Each side of a robot's wrist has a belt drive under a long cast cover. Design the seal between cover and arm that keeps welding dust and grease mist out of the belt. One robot takes two, so 800 a year.

Put the origin on the wrist axis, with x running back along the arm. The arm's machined face is a slot shape of 49 mm radius about the centres x = 0 and x = 312 mm. Its opening is 66 mm wide, with a round bore of 39 mm radius at x = 0. The cover's rim follows the same centres, from 43.5 to 47.5 mm radius. Six M4 screws clamp it at (-43, 0), (355, 0), (95, ±43) and (228, ±43).

Belt and pulleys pass through the opening within 17 mm of the centre line. Nothing should stick out past the arm's face, where spatter would burn it.

Both faces are flat and the screws are few, so a thin flat gasket will do. I cut it by laser from 0.5 mm NBR sheet, which stands grease. At 800 a year a cutting die saves little, and a drawing change costs nothing.

The outline is a slot of 48.5 mm radius about the same two centres. It shows 1 mm outside the cover's rim, so a gasket laid slightly off still seals, and it stays 0.5 mm inside the edge of the arm's face.

The window is a slot of 34 mm radius. It clears the belt and pulleys by 17 mm and makes the gasket a band 14.5 mm wide, stiff enough to lay by hand. At the round bore the band's inner 5 mm lies over open space, which does no harm because the rim presses further out.

Six 4.5 mm holes take the screws and hold the gasket in place while the cover goes on. Tightened, the sheet squeezes to about 0.4 mm.

CAD program (FreeCAD, mm):

```python
"""Fork gasket. The wrist axis, the brief's origin, lies here at x = -1050; add 1050 to each x to get the brief's."""

import FreeCAD as App
import Part
from FreeCAD import Vector

FOREARM = 1050  # from the wrist axis back to this program's origin
CLEARANCE = {3: 3.4, 4: 4.5, 5: 5.5, 6: 6.6, 8: 9, 10: 11, 12: 13.5, 14: 15.5}
CHEEK_FROM = -738
POCKET_HALF = 33
FORK_COVER_R = 47.5
FORK_COVER_SCREW_X = (-955, -822)
FORK_COVER_SCREW_R = 43
GASKET_T = 0.5

FORK_COVER_POINTS = [(-FOREARM - FORK_COVER_SCREW_R, 0), (CHEEK_FROM + FORK_COVER_SCREW_R, 0), *((x, side * FORK_COVER_SCREW_R) for x in FORK_COVER_SCREW_X for side in (-1, 1))]


def stadium(r, x0=-FOREARM, x1=CHEEK_FROM):
    return Part.Face(Part.Wire([
        Part.LineSegment(Vector(x0, -r, 0), Vector(x1, -r, 0)).toShape(),
        Part.Arc(Vector(x1, -r, 0), Vector(x1 + r, 0, 0), Vector(x1, r, 0)).toShape(),
        Part.LineSegment(Vector(x1, r, 0), Vector(x0, r, 0)).toShape(),
        Part.Arc(Vector(x0, r, 0), Vector(x0 - r, 0, 0), Vector(x0, -r, 0)).toShape(),
    ]))


thickness = GASKET_T
blank = stadium(FORK_COVER_R + 1).extrude(Vector(0, 0, thickness))
window = stadium(POCKET_HALF + 1).extrude(Vector(0, 0, thickness))
holes = [Part.makeCylinder(CLEARANCE[4] / 2, thickness, Vector(x, y, 0)) for x, y in FORK_COVER_POINTS]

result = blank.cut([window, *holes])
Part.show(result)
```
